In each breaker pole the handle works the contact mechanism through a small link, which pushes on a latch. Please design the link.

Datum: the handle's axle, seen from the side, with z measured from the pole's mid-plane. At OFF:

- The handle's hole is at (-2.9, 4.0). It is 1.55 mm in diameter, open at z = 5.2 with a countersink, and breaks through the handle's web at z = -0.8. Only its outer edge goes on, to a ledge in the rim at z = -1.4.
- The latch's hole is at (-15.0, -4.6). It is 1.55 mm in diameter and runs from z = -1.2 to 1.2.

Both holes turn on the link while the handle swings 80°. The link goes in after the handle and latch, from the +z side, and the case cover at z = 6.85 then keeps it in. It must not touch the handle's face at z = 5.2.

The springs load it with 16 N in compression at ON. Indoor air, -5 to +40 °C. Volume is 2,000,000 a year.

Both holes open towards the same side, so a U of round wire does the whole job: its legs are the two pivots and its back is the link. The holes lie √(12.15² + 8.59²) = 14.9 mm apart, which sets the distance between the legs.

The wire is 1.4 mm, for 0.15 mm of play in the holes. Its back runs at z = 6, leaving 0.1 mm to the handle and 0.15 mm to the cover. The legs end at z = -1.2, so one fills the latch's full 2.4 mm and the other passes through the handle's web and stops 0.2 mm short of the ledge.

The latch pushes 6 mm out of line with the back. That bends the wire with 16 × 6 = 96 N mm, or 96 / 0.27 = 356 MPa. Annealed stainless would take a set, so it is hard 301 spring wire.

Two 90° bends with a 0.9 mm inside radius make the part on a wire bender. The handle's countersink clears the bend.

CAD program (OpenSCAD, mm):

```openscad
// Link. The origin is where the centre lines of the back and the latch's leg would meet,
// in the brief at (-15.0, -4.6), z = 6. X runs to the handle's leg, and Z points as in the brief.
// AXLE and PIVOT, the mechanism's pin, are given from the middle of the case's back; they serve only to find LINK_L.

$fn = 96;

AXLE = [9, 61];
CRANK_R = 4.9;
CRANK_ANGLE = 126;  // ON lies 12 degrees past dead centre
LINK_D = 1.4;
LINK_R = 1.6;
LINK_LEG = 7.2;
PIVOT = [-7.5, 48];
OPEN = 18;
LATCH_TILT = -20;
LATCH_L = 7.2;
LATCH_R = 7.5;
LATCH_EYE = 3.2;

eps = 0.01;

// A point given from about, turned round it.
function turn(point, angle, about = [0, 0]) =
    about + [point[0] * cos(angle) - point[1] * sin(angle),
             point[0] * sin(angle) + point[1] * cos(angle)];

CRANK = turn([CRANK_R, 0], CRANK_ANGLE, AXLE);
EYE = turn([LATCH_EYE - LATCH_L, LATCH_R], LATCH_TILT - OPEN, PIVOT);
LINK_L = norm(CRANK - EYE);

// A quarter bend in the XZ plane, from angle a about its centre.
module bend(r, d, a) {
    rotate([90, 0, 0])
        rotate(a)
            rotate_extrude(angle = 90)
                translate([r, 0])
                    circle(d = d);
}

module link() {
    // legs
    for (x = [0, LINK_L])
        translate([x, 0, -LINK_LEG])
            cylinder(d = LINK_D, h = LINK_LEG - LINK_R + eps);

    // bends
    translate([LINK_R, 0, -LINK_R])
        bend(LINK_R, LINK_D, 90);
    translate([LINK_L - LINK_R, 0, -LINK_R])
        bend(LINK_R, LINK_D, 0);

    // crossbar
    translate([LINK_R - eps, 0, 0])
        rotate([0, 90, 0])
            cylinder(d = LINK_D, h = LINK_L - 2 * LINK_R + 2 * eps);
}

link();
```
